This gear swings the thigh of a powered walker 15° back and 25° forward, with up to 83 N m. It also carries the abutment that ends the swing. With the leg plumb, measure from the hip axis, angles from straight forward, positive upward.

The driving pinion has 22 teeth of module 2, 20° pressure angle and 12 mm width, and is centred at 110 mm, −22.5°. The thigh's hub offers a 56 mm spigot, 8 mm long. Two M6 screws come through the thigh 41 and 56 mm below the axis, and an 8 mm dowel 73 mm below. Two fixed rubber-sleeved stops, 20 mm in diameter, stand at 72 mm, 83.5° and at 57 mm, 158.4°. The housing's inside is 64 mm behind the axis and 88 mm above it. 400 a year.

A centre distance of 110 mm with 22 teeth at module 2 gives 88 teeth and a 4:1 ratio. A full wheel has a 90 mm radius and would cut through the rear wall at 64 mm, so only a sector is kept. The 40° swing uses about ten teeth; thirteen are cut.

At 83 N m the tooth force is 83 / 0.088 = 943 N. On an 8 mm face that is about 135 MPa at the root. The blank is laser cut from C45 and hobbed, and the teeth are induction hardened against wear.

A plain tail of 85 mm radius hangs down over the thigh for the two tapped holes and the reamed dowel hole. The bore is ground to centre on the spigot.

A lug 16 mm wide points up and back at 114° and reaches 74 mm from the axis. It meets each stop 1° past the working range. Driven into the farther stop, it carries 39 N m at its root, or 114 MPa.

CAD program (FreeCAD, mm):

```python
"""Hip gear."""

import math
import FreeCAD as App
import Part
from FreeCAD import Vector


def polar(r, angle):
    return Vector(r * math.cos(math.radians(angle)), r * math.sin(math.radians(angle)), 0)


HUB_SPIGOT = 56
FIT_D = 8
MODULE = 2
GEAR_TEETH = 88
BACKLASH = 0.1
TOOTH = 360 / GEAR_TEETH
GEAR_T = 8
GEAR_SPAN = (-105, -13.5 * TOOTH, -0.5 * TOOTH)
GEAR_BOLTS = (-41, -56)
GEAR_DOWEL = -73
GEAR_LUG = (114, 16, 74)

ORIGIN, UP = Vector(0, 0, 0), Vector(0, 0, 1)


def holes(spots, d):
    """Cylinders that cut holes through the gear."""
    return [Part.makeCylinder(d / 2, GEAR_T + 2, Vector(x, y, -1)) for x, y in spots]


def spur_gear(teeth):
    """Involute teeth of 20 degrees, one of them on +X."""
    pitch, pressure = MODULE * teeth / 2, math.radians(20)
    base, root, tip = pitch * math.cos(pressure), pitch - 1.25 * MODULE, pitch + MODULE

    def half(r):
        roll = math.acos(min(base / r, 1))
        return math.degrees((math.pi * MODULE / 2 - BACKLASH) / (2 * pitch) + math.tan(pressure) - pressure - math.tan(roll) + roll)

    edges, step = [], 360 / teeth
    for middle in (k * step for k in range(teeth)):
        edges.append(Part.Arc(*[polar(r, middle - half(r)) for r in (root, pitch, tip)]).toShape())
        edges.append(Part.Arc(*[polar(tip, middle + way * half(tip)) for way in (-1, 0, 1)]).toShape())
        edges.append(Part.Arc(*[polar(r, middle + half(r)) for r in (tip, pitch, root)]).toShape())
        edges.append(Part.Arc(*[polar(root, middle + a) for a in (half(root), step / 2, step - half(root))]).toShape())
    return Part.Face(Part.Wire(edges))


tail, first, last = GEAR_SPAN
tip, far = MODULE * (GEAR_TEETH + 2) / 2, MODULE * GEAR_TEETH
thickness = Vector(0, 0, GEAR_T)

wedge = Part.Face(Part.makePolygon([ORIGIN, polar(far, first), polar(far, last), ORIGIN]))
sector = spur_gear(GEAR_TEETH).extrude(thickness).common(wedge.extrude(thickness))

web = Part.makeCylinder(tip - 2.5 * MODULE, GEAR_T, ORIGIN, UP, first - tail)
web.rotate(ORIGIN, UP, tail)

# The seam of the hub lies inside the web
hub = Part.makeCylinder(HUB_SPIGOT / 2 + 9, GEAR_T)
hub.rotate(ORIGIN, UP, first)

# Only the outer corners of the lug remain outside the spigot hole
lug = Part.makeBox(GEAR_LUG[2], GEAR_LUG[1], GEAR_T, Vector(0, -GEAR_LUG[1] / 2, 0))
corners = [e for e in lug.Edges
           if e.BoundBox.ZLength > GEAR_T / 2 and e.CenterOfMass.x > GEAR_LUG[2] / 2]
lug = lug.makeFillet(3, corners)
lug.rotate(ORIGIN, UP, GEAR_LUG[0])

part = hub.multiFuse([web, sector, lug])
for hole in (holes([(0, 0)], HUB_SPIGOT)
             + holes([(0, z) for z in GEAR_BOLTS], 6)
             + holes([(0, GEAR_DOWEL)], FIT_D)):
    part = part.cut(hole)
part = part.removeSplitter()

result = part.translated(Vector(0, 0, -GEAR_T / 2))
Part.show(result)
```
